This shield closes the rear of a servo motor and carries bearing, brake and encoder. Distances run rearward from its joint with the housing; angles start at the horizontal.

- Housing: 118 H7 bore, sealed joint, four M5 threads at (37, 57) mm and its quarter-turns.
- Brake: 106 mm across, back face at 22.5, three M4 threads on a 98 mm circle from 0°.
- Bearing liner: 51.09 h5, ending at 39.5.
- Encoder base: seat at 41.5, 24 mm pilot, three M3 screws on a 57 mm circle from 30°.
- Encoder cover: 72 mm bore, face at 34.5, four M4 screws on an 89 mm circle from 45°.
- Lid on top: seat 60.5 above the axis, M2.5 screws at x = ±10.2, at 8.9 and 23.7. The brake's plug needs 11 × 20 mm, centred at 19.
- Loads: 160 N across the bearing, 129 N along it, 21 N m from the brake.
- IP65, −20 to 100 °C, 12,000 a year.

So many seats on one axis call for a single piece, and 12,000 a year pays for a die. I cast it in A380, parted at the front of its plate, with 0.5 mm left on the machined faces.

The brake's room is a drafted cup with a wall of about 5 mm. Three ribbed bosses inside form the brake's seat, and short guides beside them are turned to 106.06 mm to centre it. Only these small faces need cutting, not the whole cup. The liner's bore lies in a central boss and is held to H6, because the liner's grip shrinks as the aluminium warms.

The brake's screws pass through the rear wall and need sealing washers. All threads for cover and lid stay blind, with bosses or ribs behind them where the wall is too thin. The spigot has an O-ring groove. A milled pad on top gives the lid its flat seat round the plug's window.

The part in CadQuery (millimetres):

```python
"""Rear shield. Z = 0 is its joint with the housing; Z points to the rear and Y up, so X points right as seen from behind.

A size that ends in _AT is counted from the motor's mounting face, 114.5 mm ahead of the joint."""

from math import acos, cos, degrees, radians, sin, tan
import cadquery as cq

FLANGE = 130
STOCK = 0.5  # left on die castings where they are machined
DRAFT, CORE_DRAFT = 1, 2
LEAD_IN = 0.5
EDGE_BREAK = 0.3  # on cut edges that a hand meets
PITCH = {2.5: 0.45, 3: 0.5, 4: 0.7, 5: 0.8, 6: 1}
CLEARANCE_HOLE = {2.5: 2.9, 3: 3.4, 4: 4.5, 5: 5.5}
DRILL_POINT = 140
REAR_SHIELD_AT = 114.5
BRAKE_CASE_AT = 120
REAR_FACE_AT = 149
BARREL_D, RIB_W, RIB_OFFSET, RIB_EDGE_R, RIB_ROOT_R = 129, 10, 37, 1.5, 3
CASE_SCREWS = [(RIB_OFFSET, 57), (-57, RIB_OFFSET), (-RIB_OFFSET, -57), (57, -RIB_OFFSET)]
REAR_BORE = 118
JOINT_SPIGOT_L, JOINT_PLAY = 6, 0.02  # h6 in H7
CORD_GROOVE_W = 2
CORD_GROOVE_DEPTH = 1.2
CORD_GROOVE_FROM = 1.8
BRAKE_CASE_D, PLATE_EDGE_R, PAD_W, PAD_Y, PAD_AT = 120, 0.8, 31, 60.5, 120.3
REAR_ROOM_D, REAR_WALL_AT = 111, 145
REAR_BEARING, REAR_BEARING_AT, WAVE_ROOM = (20, 47, 14), 138, 2  # 6204
REAR_FLOOR_AT = REAR_BEARING_AT + REAR_BEARING[2] + WAVE_ROOM
LINER_D = 51
REAR_BOSS_D, REAR_BOSS_END_AT, REAR_HOLE_D = 59, 156, 24
COVER_PILOT_D, COVER_PILOT_H, COVER_PILOT_WALL = 71.6, 2.5, 2.3
INNER_BOSS_D, INNER_BOSS_AT, BRAKE_GUIDE_L = 9, 138.5, 7
COVER_THREAD_L = 7.1
ENCODER_THREAD_L = 9
WINDOW_W, WINDOW_L, WINDOW_R, WINDOW_AT = 11, 20, 3.5, 133.5
LID_SCREW_X = 10.2
LID_SCREWS_AT = (123.4, 138.2)
LID_THREAD_L = 4.4
LID_RIB_W = 6
LID_RIB_Y = 53
COVER_SCREW_CIRCLE = 89
BRAKE_SEAT_AT = 137
BRAKE_D = 106
BRAKE_CIRCLE = 98
BRAKE_PILOT_PLAY = 0.06
BRAKE_MOUNT_ANGLE = 0
BASE_POST_D = 7.4
ENCODER_SCREW_CIRCLE, ENCODER_SCREW_ANGLE = 57, 30


def polar(radius, angle):
    return radius * cos(radians(angle)), radius * sin(radians(angle))


def pattern(circle, count, first=0):
    """The places on a bolt circle."""
    return [polar(circle / 2, first + k * 360 / count) for k in range(count)]


def drill_depth(thread, length):
    """How deep the tapping drill goes at its full diameter."""
    return round(length + 2 * PITCH[thread], 1)


def point_length(diameter):
    return diameter / 2 / tan(radians(DRILL_POINT / 2))


def half_section(*corners):
    """A closed outline of (radius, z), to be revolved about Z. A corner with a third value is rounded by it."""
    outline = cq.Sketch().polygon([corner[:2] for corner in (*corners, corners[0])])
    for r, z, rounding in [corner for corner in corners if len(corner) == 3]:
        outline = outline.reset().vertices(cq.selectors.NearestToPointSelector((r, z, 0))).fillet(rounding)
    return cq.Workplane("XZ").placeSketch(outline.reset())


def tapped_hole(thread, length):
    """A blind tapped hole with its chamfer and the drill's point, from z = 0 down."""
    major, core, depth = thread / 2, (thread - PITCH[thread]) / 2, drill_depth(thread, length)
    return half_section((0, 0), (major + 0.2, 0), (major, -0.2), (major, -length), (core, -length), (core, -depth), (0, -depth - point_length(2 * core))).revolve()


def rounded_rectangle(width, height, radius):
    return cq.Sketch().rect(width, height).vertices().fillet(radius).reset()


def face_at(piece, axis, height):
    """The largest flat face across an axis, at that height."""
    faces = piece.faces(cq.selectors.ParallelDirSelector(axis)).vals()
    return max((f for f in faces if abs(f.Center().dot(axis) - height) < 0.01), key=lambda f: f.Area())


def top_plane(y, z=0):
    """Looks down on a round piece from the height y; the plane's x runs against the piece's X, and its y runs to the rear from z."""
    return cq.Plane(origin=(0, y, z), xDir=(-1, 0, 0), normal=(0, 1, 0))


def case_outline(z, inset=0):
    """The barrel with two ribs at each corner, which housing and shields share. Its walls may be set in for the draft."""
    reach, edge_y = BARREL_D / 2 + RIB_ROOT_R, FLANGE / 2 - RIB_EDGE_R
    root_r, edge_r = RIB_ROOT_R + inset, RIB_EDGE_R - inset
    # Arcs of the two upper ribs: centre, radius, first and last angle, and whether a straight wall leads to it
    arcs = []
    for x, middle in ((RIB_OFFSET, 90), (-RIB_OFFSET, 135)):
        right, left = x + RIB_W / 2, x - RIB_W / 2
        a = degrees(acos((right + RIB_ROOT_R) / reach))
        b = degrees(acos((left - RIB_ROOT_R) / reach))
        arcs += [
            (polar(reach, a), root_r, a + 180, 180, False),
            ((right - RIB_EDGE_R, edge_y), edge_r, 0, 90, True),
            ((left + RIB_EDGE_R, edge_y), edge_r, 90, 180, True),
            (polar(reach, b), root_r, 0, b - 180, True),
            ((0, 0), BARREL_D / 2 - inset, b, 2 * middle - b, False),
        ]

    def place(centre, radius, angle, turn):
        dx, dy = polar(radius, angle)
        x, y = centre[0] + dx, centre[1] + dy
        c, s = polar(1, turn)
        return c * x - s * y, s * x + c * y

    centre, radius, first = arcs[0][:3]
    outline = cq.Workplane("XY", origin=(0, 0, z)).moveTo(*place(centre, radius, first, 0))
    for turn in (0, 90, 180, 270):
        for centre, radius, first, last, wall in arcs:
            if wall:
                outline = outline.lineTo(*place(centre, radius, first, turn))
            outline = outline.threePointArc(place(centre, radius, (first + last) / 2, turn), place(centre, radius, last, turn))
    return outline.close().val()


def joint_spigot(bore, way):
    """(radius, z) along a shield's spigot with its O-ring groove, from the joint face at z = 0 to the tip."""
    skin, floor = (bore - JOINT_PLAY) / 2, bore / 2 - CORD_GROOVE_DEPTH
    near, far = CORD_GROOVE_FROM, CORD_GROOVE_FROM + CORD_GROOVE_W
    corners = [(skin, 0), (skin, near), (floor, near), (floor, far), (skin, far), (skin, JOINT_SPIGOT_L - LEAD_IN), (skin - LEAD_IN, JOINT_SPIGOT_L)]
    return [(r, way * z) for r, z in corners]


def behind_joint(station):
    """A station as the rear shield's own z."""
    return station - REAR_SHIELD_AT


def rear_shield_casting():
    """As it leaves the die, which parts at the front of the plate."""
    plate, wall, face, end = (behind_joint(s) for s in (BRAKE_CASE_AT, REAR_WALL_AT, REAR_FACE_AT + STOCK, REAR_BOSS_END_AT + STOCK))
    seat, floor = behind_joint(BRAKE_SEAT_AT - STOCK), behind_joint(REAR_FLOOR_AT - STOCK)
    barrel, room, boss, bore = BRAKE_CASE_D / 2, REAR_ROOM_D / 2, REAR_BOSS_D / 2, LINER_D / 2 - STOCK
    pilot, pilot_in, hole = COVER_PILOT_D / 2 + STOCK, COVER_PILOT_D / 2 - COVER_PILOT_WALL, REAR_HOLE_D / 2 - STOCK
    pilot_end = behind_joint(REAR_FACE_AT + COVER_PILOT_H)

    inset = (plate + STOCK) * tan(radians(DRAFT))
    flange = cq.Solid.makeLoft([case_outline(-STOCK), case_outline(plate, inset)], True)
    casting = cq.Workplane(obj=flange).faces(">Z").edges().fillet(PLATE_EDGE_R)
    casting = casting.union(
        half_section((0, -JOINT_SPIGOT_L), (REAR_BORE / 2 + STOCK - 0.1, -JOINT_SPIGOT_L), (REAR_BORE / 2 + STOCK + 0.1, -STOCK), (barrel + 0.4, plate), (barrel - 0.1, face),
                     (pilot, face), (pilot - 0.1, pilot_end), (pilot_in, pilot_end), (pilot_in - 0.2, face, 1), (boss + 0.2, face, 1), (boss - 0.1, end), (0, end)).revolve()
    )
    pad = cq.Workplane("XY", origin=(0, PAD_Y + STOCK + 0.2 - 4, plate)).rect(PAD_W + 1, 8).extrude(face - plate, taper=DRAFT)
    casting = casting.union(pad)
    posts = (
        cq.Workplane("XY", origin=(0, 0, face))
        .pushPoints(pattern(ENCODER_SCREW_CIRCLE, 3, ENCODER_SCREW_ANGLE))
        .circle(BASE_POST_D / 2 + 0.2)
        .extrude(end - face, taper=CORE_DRAFT)
    )
    casting = casting.union(posts)
    # The brake's room round the bearing boss, and the cored seat of its liner
    casting = casting.cut(
        half_section((0, -JOINT_SPIGOT_L), (room + 0.3, -JOINT_SPIGOT_L), (room - 0.7, wall, 2), (boss + 0.3, wall, 1.5), (boss, seat),
                     (bore + 0.2, seat), (bore - 0.4, floor, 0.8), (hole, floor), (hole - 0.3, end), (0, end)).revolve()
    )
    # Three ribbed bosses carry and centre the brake
    rib = cq.Workplane("XY", origin=((boss + room) / 2, 0, wall)).rect(room - boss + 2, 3.6).extrude(seat - wall, taper=3)
    seat_boss = cq.Workplane("XY", origin=(BRAKE_CIRCLE / 2, 0, wall)).circle(INNER_BOSS_D / 2 + 0.5).extrude(seat - wall, taper=3)
    guide = (
        cq.Workplane("XY", origin=(BRAKE_D / 2 + 2.5, 0, wall))
        .placeSketch(rounded_rectangle(7, 5.5, 1.5))
        .extrude(seat - BRAKE_GUIDE_L - wall, taper=CORE_DRAFT)
    )
    mount = rib.union(seat_boss)
    for k in range(3):
        angle = BRAKE_MOUNT_ANGLE + k * 120
        casting = casting.union(mount.rotate((0, 0, 0), (0, 0, 1), angle))
        casting = casting.union(guide.rotate((0, 0, 0), (0, 0, 1), angle))
    # Bosses behind the cover's threads
    bosses = (
        cq.Workplane("XY", origin=(0, 0, wall))
        .pushPoints(pattern(COVER_SCREW_CIRCLE, 4, 45))
        .circle(INNER_BOSS_D / 2)
        .extrude(behind_joint(INNER_BOSS_AT) - wall, taper=3)
    )
    casting = casting.union(bosses)
    # Two ribs keep the lead cover's threads blind
    for x in (-LID_SCREW_X, LID_SCREW_X):
        lid_rib = (
            cq.Workplane("XY", origin=(x, LID_RIB_Y + 4.5 / 2, wall + 1))
            .placeSketch(rounded_rectangle(LID_RIB_W, 4.5, 1.2))
            .extrude(plate - wall - 1, taper=DRAFT)
        )
        casting = casting.union(lid_rib)
    return casting


def rear_shield_bores():
    """(radius, z) from the brake's pilot over its seat to the liner's, and out at the back."""
    pilot, seat, hole = (BRAKE_D + BRAKE_PILOT_PLAY) / 2, LINER_D / 2, REAR_HOLE_D / 2
    face, floor = behind_joint(BRAKE_SEAT_AT), behind_joint(REAR_FLOOR_AT)
    return [(pilot + LEAD_IN, face - BRAKE_GUIDE_L - STOCK), (pilot, face - BRAKE_GUIDE_L), (pilot, face), (seat + LEAD_IN, face), (seat, face + LEAD_IN), (seat, floor), (hole, floor), (hole, behind_joint(REAR_BOSS_END_AT + STOCK))]


def lid_screws():
    return [(x, at) for at in LID_SCREWS_AT for x in (-LID_SCREW_X, LID_SCREW_X)]


def through_holes(places, diameter):
    return cq.Workplane("XY", origin=(0, 0, -10)).pushPoints(places).circle(diameter / 2).extrude(70)


face, end, bores = behind_joint(REAR_FACE_AT), behind_joint(REAR_BOSS_END_AT), rear_shield_bores()
pilot, pilot_end = COVER_PILOT_D / 2, face + COVER_PILOT_H
shield = (
    rear_shield_casting()
    .cut(half_section(*joint_spigot(REAR_BORE, -1), (FLANGE, -JOINT_SPIGOT_L), (FLANGE, 0)).revolve())
    .cut(half_section((0, bores[0][1]), *bores, (0, bores[-1][1])).revolve())
    .cut(half_section((FLANGE, face), (pilot, face), (pilot, pilot_end - LEAD_IN), (pilot - LEAD_IN, pilot_end), (pilot - LEAD_IN, end), (0, end), (0, end + 1), (FLANGE, end + 1)).revolve())
    .cut(through_holes(CASE_SCREWS, CLEARANCE_HOLE[5]))
    .cut(through_holes(pattern(BRAKE_CIRCLE, 3, BRAKE_MOUNT_ANGLE), CLEARANCE_HOLE[4]))
)
for x, y in pattern(COVER_SCREW_CIRCLE, 4, 45):
    shield = shield.cut(tapped_hole(4, COVER_THREAD_L).translate((x, y, face)))
for x, y in pattern(ENCODER_SCREW_CIRCLE, 3, ENCODER_SCREW_ANGLE):
    shield = shield.cut(tapped_hole(3, ENCODER_THREAD_L).translate((x, y, end)))

# The pad for the brake lead cover, with its window
shield = shield.cut(cq.Workplane(top_plane(PAD_Y, behind_joint(PAD_AT))).box(PAD_W + 4, PAD_W + 4, 2, centered=(True, False, False)))
window = cq.Workplane(top_plane(PAD_Y, behind_joint(WINDOW_AT))).rect(WINDOW_W, WINDOW_L).extrude(-7.5).edges("|Y").fillet(WINDOW_R)
shield = shield.cut(window)
lid_hole = tapped_hole(2.5, LID_THREAD_L).rotate((0, 0, 0), (1, 0, 0), -90)
for x, at in lid_screws():
    shield = shield.cut(lid_hole.translate((x, PAD_Y, behind_joint(at))))
pad_edges = sorted(face_at(shield, cq.Vector(0, 1, 0), PAD_Y).outerWire().Edges(), key=lambda e: e.Center().x)
rear_edges = face_at(shield, cq.Vector(0, 0, 1), face).outerWire().Edges()
shield = shield.newObject([*rear_edges, pad_edges[0], pad_edges[-1]]).chamfer(EDGE_BREAK)

result = shield
```
